A spraying drone's nose needs one carrier for its electronics and cowl. The datum is the middle of the frame's front face; x runs forward, y across, z up.

The frame has M4 threads at y = ±88, z = 2 and 18. Stiffeners at y = ±119 take M4 screws at z = 22 and 104, and from above at x = 44 and 78. A 200 × 80 mm power board stands upright, centred at z = 72, and must shed heat. Its cover seals against the carrier on eight M3 studs, at y = ±44 and ±100, z = 20.5 and 123.5; the upper two at y = ±44 also hold stays for the lidar. The front arms' cables are clipped to posts on M4 studs at y = ±142, z = 87. A lidar and three control modules need a level seat at z = −7, a camera and two lamps hang beneath it, and the modules' 9 mm plugs come from below. The cowl is held at x = 94, y = ±108, z = 9, and on 50 mm posts at y = ±148, z = 102. Its inside lies 148 mm ahead and 160 mm to each side.

Rotors shake it at up to 43 Hz, in wet air. 400 a year.

The board wants an upright wall and the units a level shelf, so one sheet bent into an L does both. I laser-cut it from 2.28 mm 5052-H32, which takes an inside bend of 2.5 mm, and anodise it. All holes are cut in the flat.

The wall is also the board's heat sink. It widens to ±155 mm at the height of the upper cowl posts. The shelf runs 136 mm forward and narrows to follow the cowl.

Two ears, 22 mm wide, fold up from the shelf for the lower cowl screws, with notches beside them so that the bends don't tear. Under each module socket is an 11 mm hole, which a 9 mm plug passes. At the stiffeners the bend is left out, so that they can stand against frame and wall.

CAD program (CadQuery, mm):

```python
"""Nose bracket. A back wall that shuts and cools the board's box, a shelf for modules and sensors, and two ears for the cowl. It is drawn in the aircraft's coordinates: the brief's datum lies at x = 256, y = 0, z = 504."""

import math
import cadquery as cq

SIDES = (1, -1)  # left, right
BEAM_Z = 504
BEAM_FRONT = 256
BRACKET_SCREWS = [(y, z) for y in (-88, 88) for z in (2, 18)]  # in the frame's front face; z from the brief's datum
GUSSET_Y = 119
GUSSET_W = 22
GUSSET_ROWS = (-22, 22)
GUSSET_TOP = 608
GUSSET_X = (300, 334)
FRONT_CLIP = (142, 591)
SHEET_T, SHEET_R, SHELF_Z, SHELF_FRONT, BRACKET_TOP, COWL_SPACER = 2.28, 2.5, 497, 392, 633, 50
COWL_SCREWS = [(350, 108, 513), (BEAM_FRONT + SHEET_T + COWL_SPACER, 148, 606)]  # seat, and place on the left side
LAMP_AT, LIDAR_SCREWS, CAMERA_SCREWS = (372, 52), [(364, -26), (364, 26), (384, 0)], [(340, y) for y in (-12, 12)]
MODULES = {"Flight controller": (310, 0, 46, 96, 28), "Radio module": (312, -75, 50, 38, 24), "Spray module": (312, 75, 50, 38, 24)}  # x, y and size
PORTS = {"Flight controller": {"left RTK": (-9, 36), "right RTK": (-9, -36), "left lamp": (9, 36), "right lamp": (9, -36), "backup": (-9, 18)},
         "Radio module": {"left rod": (-9, 10), "right rod": (-9, -10), "camera": (9, 10)},
         "Spray module": {"left cells": (-14, 10), "right cells": (-14, -10), "left pump": (0, 10), "right pump": (0, -10), "spreader": (14, 10), "meter": (14, -10)}}  # sockets in their undersides
PORT_HOLE = 11
BOARD_Z = 576
BOARD_HOLES = [(0, -34), *[(x, y) for x in (-95, 95) for y in (-34, 34)]]
COVER_STUDS = [(x, y) for y in (51.5, -51.5) for x in (44, -44, 100, -100)]
CLEAR = {3: 3.4, 4: 4.5, 5: 5.5, 6: 6.6, 8: 8.5}


def both_sides(half):
    """A whole outline from the half that has positive first numbers."""
    return [*half, *[(-p[0], *p[1:]) for p in half[::-1]]]


def sheet(workplane, points, holes):
    """A flat piece of the sheet with its holes, and a fillet at each point that has a radius as its third number."""
    outline = workplane.polyline([p[:2] for p in points]).close()
    for x, y, d in holes:
        outline = outline.moveTo(x, y).circle(d / 2)
    body = outline.extrude(SHEET_T)
    for x, y, r in [p for p in points if len(p) == 3]:
        middle = workplane.plane.toWorldCoords((x, y, SHEET_T / 2)).toTuple()
        body = body.edges(cq.selectors.NearestToPointSelector(middle)).fillet(r)
    return body


BRACKET_X, EAR_X, EAR_SPAN = BEAM_FRONT, COWL_SCREWS[0][0], (96, 118)
SHELF_UNDER = SHELF_Z - SHEET_T
WALL_X, SHELF_HALF, GUSSET_FRONT = BRACKET_X + SHEET_T, GUSSET_Y + 5, BRACKET_X + SHEET_T + GUSSET_W
SHELF = both_sides([(44, SHELF_FRONT, 4), (70, 378, 4), (EAR_SPAN[0] - 3, 352), (EAR_SPAN[0] - 3, EAR_X - 7.5), (EAR_SPAN[0], EAR_X - 7.5), (EAR_SPAN[0], EAR_X - SHEET_T - SHEET_R),
                    (EAR_SPAN[1], EAR_X - SHEET_T - SHEET_R), (EAR_SPAN[1], EAR_X - 7.5), (SHELF_HALF, EAR_X - 10), (SHELF_HALF, GUSSET_FRONT + 3, 3), (110, GUSSET_FRONT + 3), (100, BRACKET_X + 14),
                    (100, WALL_X + SHEET_R)])
BACK_WALL = both_sides([(100, SHELF_Z + SHEET_R), (100, SHELF_Z + 9), (SHELF_HALF, SHELF_Z + 20, 4), (SHELF_HALF, 556), (155, 592, 4), (155, 614, 4), (128, 614), (108, BRACKET_TOP, 4)])
EAR_TOP, EAR_HOLE = COWL_SCREWS[0][2] + 9, (*COWL_SCREWS[0][1:], 5.4)
EAR = [(EAR_SPAN[0], SHELF_Z + SHEET_R), (EAR_SPAN[1], SHELF_Z + SHEET_R), (EAR_SPAN[1], EAR_TOP, 4), (EAR_SPAN[0], EAR_TOP, 4)]
MODULE_SCREWS = [(x + step * (length / 2 - 6), y) for x, y, length, width, height in MODULES.values() for step in (-1, 1)]
LAMP_SCREWS = [(LAMP_AT[0] + step, side * LAMP_AT[1]) for side in SIDES for step in (-6, 4)]
PORT_AT = {name: (MODULES[module][0] + x, MODULES[module][1] + y) for module, ports in PORTS.items() for name, (x, y) in ports.items()}
SHELF_HOLES = [*[(x, y, CLEAR[4]) for x, y in LIDAR_SCREWS], *[(x, y, CLEAR[3]) for x, y in CAMERA_SCREWS + MODULE_SCREWS + LAMP_SCREWS], *[(x, y, PORT_HOLE) for x, y in PORT_AT.values()],
               *[(x, side * GUSSET_Y, CLEAR[4]) for x in GUSSET_X for side in SIDES]]
WALL_STUDS = [(side * y, z) for y, z in (COWL_SCREWS[1][1:], FRONT_CLIP) for side in SIDES]
WALL_HOLES = [*[(y, BEAM_Z + z, CLEAR[4]) for y, z in BRACKET_SCREWS], *[(y, BOARD_Z + z, 4.2) for y, z in BOARD_HOLES], *[(y, BOARD_Z + z, 3) for y, z in COVER_STUDS],
              *[(y, z, 4) for y, z in WALL_STUDS], *[(side * GUSSET_Y, z, CLEAR[4]) for z in (BEAM_Z + GUSSET_ROWS[1], GUSSET_TOP) for side in SIDES]]


def bend(x, toward, width):
    """A right-angle bend up from the shelf: x is its outer face, toward the sign of the way to its centre."""
    r = SHEET_R + SHEET_T
    cx, cz = x + toward * r, SHELF_UNDER + r
    k = math.sqrt(0.5)
    return (
        cq.Workplane("XZ")
        .moveTo(x, cz)
        .threePointArc((cx - toward * r * k, cz - r * k), (cx, SHELF_UNDER))
        .lineTo(cx, SHELF_Z)
        .threePointArc((cx - toward * SHEET_R * k, cz - SHEET_R * k), (x + toward * SHEET_T, cz))
        .close()
        .extrude(width / 2, both=True)
    )


shelf = sheet(cq.Workplane("XY", origin=(0, 0, SHELF_UNDER)), [(x, y, *r) for y, x, *r in SHELF], SHELF_HOLES)
back_wall = sheet(cq.Workplane("YZ", origin=(BRACKET_X, 0, 0)), BACK_WALL, WALL_HOLES)
ear = sheet(cq.Workplane("YZ", origin=(EAR_X - SHEET_T, 0, 0)), EAR, [EAR_HOLE]).union(
    bend(EAR_X, -1, EAR_SPAN[1] - EAR_SPAN[0]).translate((0, sum(EAR_SPAN) / 2, 0))
)

result = (
    shelf
    .union(bend(BRACKET_X, 1, 200))
    .union(back_wall)
    .union(ear)
    .union(ear.mirror("XZ"))
)
```
